We need 10 pinions a year for the motor of a hand-launched flapping-wing aircraft. Each drives a plastic wheel at 5:1 and runs dry at 27,000 rpm. Torque is 1.5 mN m in steady flight and may reach 7 mN m when the rotor's inertia helps to drive the wings.

All positions are ahead of the motor's front face. The shaft is 1.0 mm in diameter and 5 mm long. The mating wheel has 40 teeth, module 0.5, 20° pressure angle and a profile shift of −0.3. Its teeth are thinned by 0.12 mm to give the pair its backlash. Its axis is 12.0 mm from the motor's, and its teeth lie from 2.05 to 3.65 mm ahead.

The motor is changed from behind with the pinion still on its shaft, so the pinion must pass through a 6.0 mm hole on the motor's axis.

A 5:1 ratio with 40 teeth fixes 8 teeth here. So few would be badly undercut with a standard profile, so I shift it by +0.3, which matches the wheel and keeps the 12.0 mm centres. The tip diameter becomes 5.3 mm and passes the 6.0 mm hole.

The pinion is hobbed from turned nickel silver, which cuts cleanly at this size. It is 4 mm long, to cover the 1.6 mm wheel with room at both ends and give the shaft a long seat.

The bore is 1.03 mm, for retaining compound, and 3.4 mm deep. Peak torque puts about 1.4 MPa on the bond, which is 3.1 mm long without the lead-in. A press fit would push on the small motor's bearings. The shaft stops on a 0.6 mm floor, which sets the position without a gauge, and a 0.6 mm vent lets air out. About 1 mm of metal remains between bore and tooth root.

The model, in CadQuery:

```python
"""Motor pinion. z = 0 is its front end, 5.6 mm ahead of the motor's front face; z runs back toward the motor."""

import math
import cadquery as cq

LEAD_IN = 0.3
MODULE, PRESSURE_ANGLE = 0.5, 20
MOTOR_TEETH = 8
FIRST_SHIFT = 0.3
MOTOR_PINION_W = 4
MOTOR_PINION_BORE = 1.03  # bonded on the shaft with retaining compound
PINION_FLOOR, PINION_VENT = 0.6, 0.6  # the shaft's end stops on it


def polar(r, degrees):
    return r * math.cos(math.radians(degrees)), r * math.sin(math.radians(degrees))


def tip_diameter(teeth, shift):
    return MODULE * (teeth + 2 + 2 * shift)


def gear_sketch(teeth, shift, backlash=0.0):
    """Involute spur teeth, the first one on +x."""
    alpha, pitch = math.radians(PRESSURE_ANGLE), MODULE * teeth / 2
    base, tip = pitch * math.cos(alpha), tip_diameter(teeth, shift) / 2
    root = tip - 2.25 * MODULE
    half = (MODULE * (math.pi / 2 + 2 * shift * math.tan(alpha)) - backlash) / (2 * pitch) + math.tan(alpha) - alpha
    radii = [max(base, root), (max(base, root) + tip) / 2, tip]
    flank = [(r, math.degrees(half - math.tan(math.acos(base / r)) + math.acos(base / r))) for r in radii]
    step, foot = 360 / teeth, flank[0][1]
    sketch = cq.Workplane("XY").moveTo(*polar(root, -foot))
    for k in range(teeth):
        at = k * step
        rising = [polar(r, at - a) for r, a in flank]
        falling = [polar(r, at + a) for r, a in reversed(flank)]
        if root < base:
            sketch = sketch.lineTo(*rising[0])
        sketch = (
            sketch.threePointArc(rising[1], rising[2])
            .threePointArc(polar(tip, at), falling[0])
            .threePointArc(falling[1], falling[2])
        )
        if root < base:
            sketch = sketch.lineTo(*polar(root, at + foot))
        sketch = sketch.threePointArc(polar(root, at + step / 2), polar(root, at + step - foot))
    return sketch.close()


pinion = (
    gear_sketch(MOTOR_TEETH, FIRST_SHIFT)
    .extrude(MOTOR_PINION_W)
    .faces(">Z")
    .workplane(origin=(0, 0, 0))
    .cskHole(MOTOR_PINION_BORE, MOTOR_PINION_BORE + 2 * LEAD_IN, 90, depth=MOTOR_PINION_W - PINION_FLOOR)
    .faces(">Z")
    .workplane(origin=(0, 0, 0))
    .hole(PINION_VENT)
)

result = pinion
```
